A touch display sits behind a window in the painted ABS dome of a hotel robot. It needs a mount inside the dome that leaves no mark outside.

Datum: on the dome's flat inner face, square behind the window's centre as seen on the outer face; x up the slope, y across, z outward.

- The window is 108 x 172 mm (x, y). The flat inner face reaches 89 mm down the slope and 104 mm up it. Up to 75 mm either way along the slope, it is flat for at least 115 mm to either side.
- The display is 126 x 190 mm and 20 mm deep, with its glass at z = 0. It weighs 0.65 kg.
- Its mounting plate has its front face at z = −10 and holes for M3 screws at x = ±40, y = ±102.
- The display goes in from behind and must come out again for repair.
- Guests press the glass with up to 50 N.
- Quantity: 150 a year.

Screws through the dome would show, so the mount is a ring bonded to the inner face, and the display screws to the ring.

The ring is 10 mm thick, exactly the distance from the dome to the display's mounting plate, so tightening the screws brings the glass up to the window. Its opening is 127 x 191 mm, 0.5 mm clear of the display on every side.

Along the long sides 5.5 mm of width is enough. At the ends it grows to 13.5 mm, because the screws sit there. Their 4 mm holes take melted-in M3 inserts and stop 2 mm short of the bonded face, so no glue gets in and no screw reaches the dome.

The bond covers about 5,500 mm². A 50 N push loads it with only 0.01 MPa.

PA12 powder printing suits 150 a year: no tool, and a tough seat for the inserts.

The part in build123d (millimetres):

```python
"""Display frame."""

import math
from build123d import *

Z = Vector(0, 0, 1)
SIDES = LEFT, RIGHT = (-1, 1)
CUT = Mode.SUBTRACT


def corners(x, y, at=(0, 0)):
    return [(at[0] + i * x, at[1] + j * y) for j in SIDES for i in SIDES]


DISPLAY = (126, 190)
FRAME_T = 10
DISPLAY_SCREWS = corners(40, 102)


def facing(point, way, across=None):
    """A place whose z points that way."""
    return Location(Plane(origin=point, x_dir=across, z_dir=way))


def rods(d, points, start, end, axis=Z, mode=Mode.ADD):
    """Cylinders along an axis; the points give the two other coordinates."""
    k = list(axis).index(1)
    with Locations(*[facing((*p[:k], (start + end) / 2, *p[k:]), axis) for p in points]):
        Cylinder(d / 2, abs(end - start), mode=mode)


def holes(d, points, start, end, axis=Z):
    rods(d, points, start, end, axis, CUT)


def panel(xs, ys, radius=0):
    with BuildSketch() as face:
        with Locations((sum(xs) / 2, sum(ys) / 2)):
            Rectangle(abs(xs[1] - xs[0]), abs(ys[1] - ys[0]))
        if radius:
            fillet(face.vertices(), radius)
    return face.sketch


def span(size, middle=0):
    return middle - size / 2, middle + size / 2


def prism(sketch, start, end, axis=Z, mode=Mode.ADD):
    """Extrudes a sketch along an axis; it is drawn in the two other coordinates."""
    plane = (Plane.YZ, Plane.XZ, Plane.XY)[list(axis).index(1)]
    extrude(Pos(axis * start) * (plane * sketch), abs(end - start), dir=axis * math.copysign(1, end - start), mode=mode)


with BuildPart() as frame:
    prism(panel(span(DISPLAY[0] + 12), span(DISPLAY[1] + 28), 18), -FRAME_T, 0)
    prism(panel(span(DISPLAY[0] + 1), span(DISPLAY[1] + 1), 6), -FRAME_T, 0, mode=CUT)
    holes(4, DISPLAY_SCREWS, -FRAME_T, -2)

result = frame.part
```
